This housing hangs level in the forked end of a palletizing robot's arm and carries 180 kg. All positions are from the middle of its pivot. Two 60 × 95 × 23 mm taper bearings sit with outer faces 128 mm to each side; the fork's ears, 101 mm in radius, start at 143. The tool reducer hangs 246 mm ahead: seat 181 below, Ø170 pilot, 20 M8 on 188. Its 130 mm square motor, with corners rounded to Ø165, up to 35 above the pivot, enters from below, and cables come in through the pivot. A levelling link pulls with 4 kN on a Ø25 stud, 462 ahead and 342 up, from a face 130 to the near side. With the arm's centreline 124° down, the fork's 12 mm top rims reach the housing's back: 76.5 mm above that line, flaring from 65 to 186 mm off the middle between 404 and 64 mm before the pivot. 300 a year.

Every kilogram here hangs at the end of the arm, so it's a hollow A356 casting. Sand and cores suit 300 a year and shape the closed box, pivot barrel and link horn in one piece. The side walls are 11 mm thick, and the floor is 21 mm at the reducer's seat, where it takes the M8 threads.

The motor goes up through the reducer's own 170 mm pilot hole, so the floor needs no second opening. A hatch in front gives access to the plugs. The barrel is 172 mm across and open in the middle for the cables, with a cast bar to tie them to.

Aluminium grows away from steel when warm, so the bearing seats are bored 0.08 mm under size and stay tight at 25 K above room temperature. The horn rises to the stud's face, with a 12 mm deep seat. For the pose with the arm right down, two grooves 24 mm wide in the back take the fork's rims, with metal kept behind them.

The part in CadQuery (millimetres):

```python
"""Wrist housing."""

import math

import cadquery as cq


class Eye(tuple):
    """A corner (x, z, r) that the outline wraps around, centred on x, z."""


UPPER_ARM, BEAM_RISE, DROOP = 1600, 133, 4.2  # the beam runs above the elbow and falls toward the wrist
BEAM_END = (math.sqrt(UPPER_ARM**2 - BEAM_RISE**2), BEAM_RISE)
FRONT_PIN = (462, 342)  # from elbow and wrist pivot alike, so that the flange stays level
TOOL = (246, -290)
CRANK_LIMIT = 120  # the upper arm is right down here
DRAFT = 1.1
LEAD_IN = 1
STOCK = 3
BEAM_H = 153
BEAM_HALF = 65
FORK_FROM, FORK_TO, FORK_HALF = 1190, 1530, 186
EAR_R = 101
SCOOP_RIM = 12
RIM_GAP, RIM_GAP_OUTSIDE = 5, 7  # with the upper arm right down, the two rims of the scoop in its fork's top lie in grooves along the edges of the wrist's back
WRIST_HALF, WRIST_PARTING, WRIST_EDGE, WRIST_FLOOR, WRIST_FRONT = 175, -150, 20, -188, 403
WRIST_HORN = (455, 374)
WRIST_SIDE = [(103, WRIST_FLOOR, 30), (WRIST_FRONT, WRIST_FLOOR, 30), (WRIST_FRONT, -5, 30), (469, 135, 40), (469, 268, 30), Eye((*WRIST_HORN, 56)), (350, 296, 30), (-50, -38, 30)]
WRIST_SHOULDER, WRIST_NECK, WRIST_HORN_IN = 90, (-102, 306), -134  # where the far side slopes in to the horn
WRIST_BARREL_R, WRIST_HUB = 86, 139
DOWN = (0, 0, -1)
NEAR = (0, -1, 0)
FAR = (0, 1, 0)
AHEAD = (1, 0, 0)


def on(spot, y=0):
    """A point of the side elevation at a place across the robot."""
    return (spot[0], y, spot[1])


def square_to(point, way):
    """The workplane at a point that looks along way; its x is the piece's x where it can be, else y."""
    return cq.Workplane(cq.Plane(point, (0, 1, 0) if abs(way[0]) > 0.01 else (1, 0, 0), way))


PITCH = {3: 0.5, 4: 0.7, 5: 0.8, 6: 1, 8: 1.25, 10: 1.5, 12: 1.75, 16: 2}
LIGHT_GRIP = 0.08
GAUGE_D = 10
END_COVER_D, END_COVER_WIDTH = 85, 10
WRIST_BEARING_D, WRIST_BEARING_WIDTH = 95, 23
LINK_BEARING_BORE = 25
WRIST_CONE = 128
WRIST_COVER_SEAT = 100
STUD_SEAT = 12
WRIST_FACE = -130
WRIST_SEAT = -181
WRIST_PILOT = 170
WRIST_CASE_D = 204
WRIST_CASE_BOLTS = 188
WRIST_CASE_SCREWS = 20
WRIST_ZERO = (TOOL[0] + 115, 0, WRIST_FLOOR)  # a gauge with two pins, here and in the tool's dowel hole, zeroes axis 4
WRIST_COVER_L, WRIST_COVER_W, WRIST_COVER_R = 220, 116, 12
WRIST_COVER_SCREWS = (200, 96)
WRIST_COVER_AT = (WRIST_FRONT - 13, 0, -76)
TIE_BAR_D = 16
CLEAT_D = 12
CLEAT_L = 64
WRIST_BAR = (90, -7)
WRIST_WALL = 10


def contour(work, corners, inset=0.0):
    """An outline, inset all round, drawn on a workplane."""
    wraps = [c[2] if isinstance(c, Eye) else 0 for c in corners]
    sides = []  # the angle at which each side looks outward
    for k, a in enumerate(corners):
        after = (k + 1) % len(corners)
        run = (corners[after][0] - a[0], corners[after][1] - a[1])
        lean = math.asin((wraps[k] - wraps[after]) / math.hypot(*run))
        sides.append(math.atan2(run[1], run[0]) + lean - math.pi / 2)
    arcs = []
    for k, corner in enumerate(corners):
        before, after = sides[k - 1], sides[k]
        turn = math.remainder(after - before, 2 * math.pi)
        turn = turn % (2 * math.pi) if wraps[k] else turn
        radius, middle = math.copysign(corner[2], turn), before + turn / 2
        reach = 0 if wraps[k] else radius / math.cos(turn / 2)
        x, y = corner[0] - reach * math.cos(middle), corner[1] - reach * math.sin(middle)
        arcs.append([(x + (radius - inset) * math.cos(out), y + (radius - inset) * math.sin(out)) for out in (before, middle, before + turn)])
    work = work.moveTo(*arcs[0][0])
    for arc, following in zip(arcs, arcs[1:]):
        work = work.threePointArc(arc[1], arc[2]).lineTo(*following[0])
    return work.threePointArc(arcs[-1][1], arcs[-1][2]).close()


def drafted(corners, near, parting, far):
    """An outline drawn across y from near to far, with draft to both sides of the parting."""
    slope = math.tan(math.radians(DRAFT))
    wires = [contour(cq.Workplane("XZ", origin=(0, y, 0)), corners, abs(y - parting) * slope).val() for y in (near, parting, far)]
    return cq.Workplane(obj=cq.Solid.makeLoft(wires, True))


def prism(corners, near, far, edge):
    """An outline drawn straight across y from near to far, with rounded edges."""
    return contour(cq.Workplane("XZ", origin=(0, far, 0)), corners).extrude(far - near).faces("|Y").edges().fillet(edge)


def boss(x, z, radius, near, parting, far):
    """A round boss across y, with draft to both sides of the parting."""
    slope = math.tan(math.radians(DRAFT))
    half = [(0, near), *[(radius - abs(y - parting) * slope, y) for y in sorted({near, parting, far})], (0, far)]
    return cq.Workplane("XY", origin=(x, 0, z)).polyline(half).close().revolve(360, (0, 0, 0), (0, 1, 0))


def drum(x, z, radius, near, far):
    """A plain cylinder across y."""
    return cq.Workplane("ZX", origin=(x, near, z)).circle(radius).extrude(far - near)


def drill_point(d, angle=140):
    return d / 2 / math.tan(math.radians(angle / 2))


def tap_drill(thread, depth):
    """Diameter and depth of the hole under a thread."""
    return round(thread - PITCH[thread], 1), depth + 2 * PITCH[thread]


def turned(work, outline):
    """A round cutter at each point of a workplane, from half its section as (radius, height over the point)."""
    cutter = cq.Workplane("XZ").polyline(outline).close().revolve(360, (0, 0, 0), (0, 1, 0)).val()
    return work.eachpoint(lambda spot: cutter.moved(spot), True)


def spot_face(work, d, stock=STOCK):
    """A round face, cleaned down to the workplane."""
    return work.circle(d / 2).extrude(stock + 1)


def bore(work, d, depth):
    """A fit is H7 and has a lead-in."""
    r = d / 2
    return turned(work, [(0, -depth), (r, -depth), (r, -LEAD_IN), (r + LEAD_IN, 0), (0, 0)])


def reamed(work, d, depth):
    r = d / 2
    return turned(work, [(0, -depth - 1 - drill_point(d - 0.2)), (r - 0.1, -depth - 1), (r - 0.1, -depth), (r, -depth), (r, 1), (0, 1)])


def tapped(work, d, depth):
    r = d / 2
    core, deep = tap_drill(d, depth)
    return turned(work, [(0, -deep - drill_point(core)), (core / 2, -deep), (core / 2, -depth), (r, -depth), (r, 1), (0, 1)])


def rim_grooves(gap, outside):
    """Where the scoop's rims lie in the wrist when the upper arm is right down, with a gap over and inside each, and another outside it."""
    flare = cq.Vector(FORK_TO - FORK_FROM, FORK_HALF - BEAM_HALF, 0)
    across = cq.Plane((FORK_FROM, BEAM_HALF, BEAM_RISE), (-flare.y, flare.x, 0), flare)
    inner, top = -SCOOP_RIM - gap, BEAM_H / 2 + gap
    rim = contour(cq.Workplane(across), [(inner, -gap, gap), (outside, -gap, gap), (outside, top, gap), (inner, top, gap)]).extrude(flare.Length)
    groove = rim.translate((-BEAM_END[0], 0, -BEAM_END[1])).rotate((0, 0, 0), (0, 1, 0), CRANK_LIMIT + DROOP)
    return groove.mirror("XZ", union=True)


def wrist_section(wall=0):
    """The wrist seen from the front: the far side slopes in to the horn."""
    far, (neck_y, neck_z) = WRIST_HALF - wall, WRIST_NECK
    if wall:
        return [(-far, -300, 20), (far, -300, 20), (far, WRIST_SHOULDER - wall / 2, 20), (neck_y, neck_z - 1.3 * wall, 20), (-far, neck_z - 1.3 * wall, 20)]
    return [(-far, -300, 30), (far, -300, 30), (far, WRIST_SHOULDER, 30), (neck_y, neck_z, 10), (neck_y, 500, 30), (-far, 500, 30)]


def wrist_skin():
    skin = drafted(WRIST_SIDE, -WRIST_HALF - 5, WRIST_PARTING, WRIST_HALF + 5)
    skin = skin.intersect(contour(cq.Workplane("YZ", origin=(-200, 0, 0)), wrist_section()).extrude(800))
    faces = skin.faces().vals()

    def crease(edge):
        """Whether an edge is sharp."""
        middle = edge.positionAt(0.5)
        beside = [f for f in faces if any(edge.isSame(e) for e in f.Edges())]
        return len(beside) == 2 and beside[0].normalAt(middle).getAngle(beside[1].normalAt(middle)) > math.radians(8)

    return skin.edges().filter(crease).fillet(WRIST_EDGE)


def wrist_outside():
    return (
        wrist_skin()
        .union(boss(0, 0, WRIST_BARREL_R, -WRIST_HUB - 20, WRIST_PARTING, WRIST_HUB + 20))
        .union(boss(*WRIST_HORN, 32, -WRIST_HALF - 4, WRIST_PARTING, WRIST_PARTING).faces("<Y").edges().fillet(2))
    )


def wrist_casting():
    floor, front = WRIST_SEAT + 21, WRIST_FRONT - 29
    inside = [(112, floor, 16), (front, floor, 16), (front, -20, 16), (454, 138, 16), (454, 268, 16), (334, 265, 16), (70, 44, 16), (70, -40, 30), (38, -92, 10)]
    swing = [(-200, -140, 10), (20, -108, 10), Eye((0, 0, EAR_R + 4)), (105, 9, 10), (153, 78, 10), (-65, 230, 10), (-200, 230, 10)]  # the arm's ears

    room = prism(inside, WRIST_WALL - WRIST_HALF + 1, WRIST_HALF - WRIST_WALL - 1, 10)
    room = room.intersect(contour(cq.Workplane("YZ"), wrist_section(WRIST_WALL)).extrude(500))
    for side in (-1, 1):
        room = room.cut(prism([(0, -200, 10), (100, -200, 10), (100, -80, 40), (122, -30, 40), (122, 10, 40), (168, 78, 20), (0, 200, 10)], *sorted((side * 108, side * 200)), 6))
    room = room.cut(rim_grooves(RIM_GAP + WRIST_WALL, WRIST_HALF))  # metal behind the grooves, out to the side walls

    wrist = wrist_outside().cut(room).cut(rim_grooves(RIM_GAP, RIM_GAP_OUTSIDE))
    for side in (-1, 1):
        wrist = wrist.cut(prism(swing, *sorted((side * (WRIST_HUB - 1), side * 220)), 3))
    wrist = wrist.union(drum(0, 0, 60, -WRIST_HUB - STOCK, WRIST_HUB + STOCK))
    wrist = wrist.cut(drum(0, 0, END_COVER_D / 2 - STOCK, -200, 200))
    wrist = wrist.cut(prism([(-120, -52, 10), (110, -52, 10), (110, 50, 10), (52, 50, 10), (40, 120, 10), (-120, 120, 10)], -40, 40, 6))  # cable way through the barrel
    wrist = wrist.cut(prism([(250, 255, 10), (420, 298, 60), (600, 298, 10), (600, 500, 10), (250, 500, 10)], WRIST_HORN_IN, -90, 4))  # the upper link swings here

    # cored openings through the front wall and the floor
    window = square_to(WRIST_COVER_AT, AHEAD).workplane(offset=-40).rect(180, 76).extrude(70).edges("|X").fillet(20)
    wrist = wrist.cut(window)
    wrist = wrist.cut(cq.Workplane("XY", origin=(TOOL[0], 0, -200)).circle(WRIST_PILOT / 2 - STOCK).extrude(60))

    wrist = wrist.union(drum(*FRONT_PIN, 20, WRIST_PARTING, WRIST_FACE + STOCK))
    # a cast horn that a cable tie goes round, on its bar
    cleat = cq.Workplane("YZ", origin=(WRIST_BAR[0] - CLEAT_L / 2, 0, WRIST_BAR[1])).circle(CLEAT_D / 2).extrude(CLEAT_L)
    return wrist.union(drum(*WRIST_BAR, TIE_BAR_D / 2, -115, 115).union(cleat))


piece = wrist_casting()

# underside
reducer = (TOOL[0], 0, WRIST_SEAT)
piece = (
    piece.cut(spot_face(square_to(reducer, DOWN), WRIST_CASE_D + 3, 8))
    .cut(bore(square_to(reducer, DOWN), WRIST_PILOT, 24))
    .cut(tapped(square_to(reducer, DOWN).polarArray(WRIST_CASE_BOLTS / 2, 0, 360, WRIST_CASE_SCREWS), 8, 25))
    .cut(reamed(square_to(WRIST_ZERO, DOWN), GAUGE_D, 14))
)

# barrel, from both sides
bearing_floor = WRIST_CONE - WRIST_BEARING_WIDTH
for side, way in ((-1, NEAR), (1, FAR)):
    mouth = (0, side * WRIST_HUB, 0)
    piece = (
        piece.cut(spot_face(square_to(mouth, way), 130))
        .cut(bore(square_to(mouth, way), WRIST_BEARING_D - LIGHT_GRIP, WRIST_HUB - bearing_floor))
        .cut(bore(square_to((0, side * bearing_floor, 0), way), END_COVER_D, bearing_floor - WRIST_COVER_SEAT + END_COVER_WIDTH))
    )

# lifting eye
piece = (
    piece.cut(spot_face(square_to(on(WRIST_HORN, -WRIST_HALF), NEAR), 44, 5))
    .cut(tapped(square_to(on(WRIST_HORN, -WRIST_HALF), NEAR), 12, 24))
)

# front cover
cover_seat = (
    square_to(WRIST_COVER_AT, AHEAD)
    .rect(WRIST_COVER_L + 2, WRIST_COVER_W + 2)
    .extrude(14 + 1)
    .edges("|X")
    .fillet(WRIST_COVER_R + 1)
)
piece = piece.cut(cover_seat).cut(tapped(square_to(WRIST_COVER_AT, AHEAD).rarray(*WRIST_COVER_SCREWS, 2, 2), 5, 12))

# link stud
piece = (
    piece.cut(spot_face(square_to(on(FRONT_PIN, WRIST_FACE), FAR), 44))
    .cut(bore(square_to(on(FRONT_PIN, WRIST_FACE), FAR), LINK_BEARING_BORE, STUD_SEAT))
    .cut(tapped(square_to(on(FRONT_PIN, WRIST_FACE - STUD_SEAT), FAR), 10, 24))
)

result = piece
```
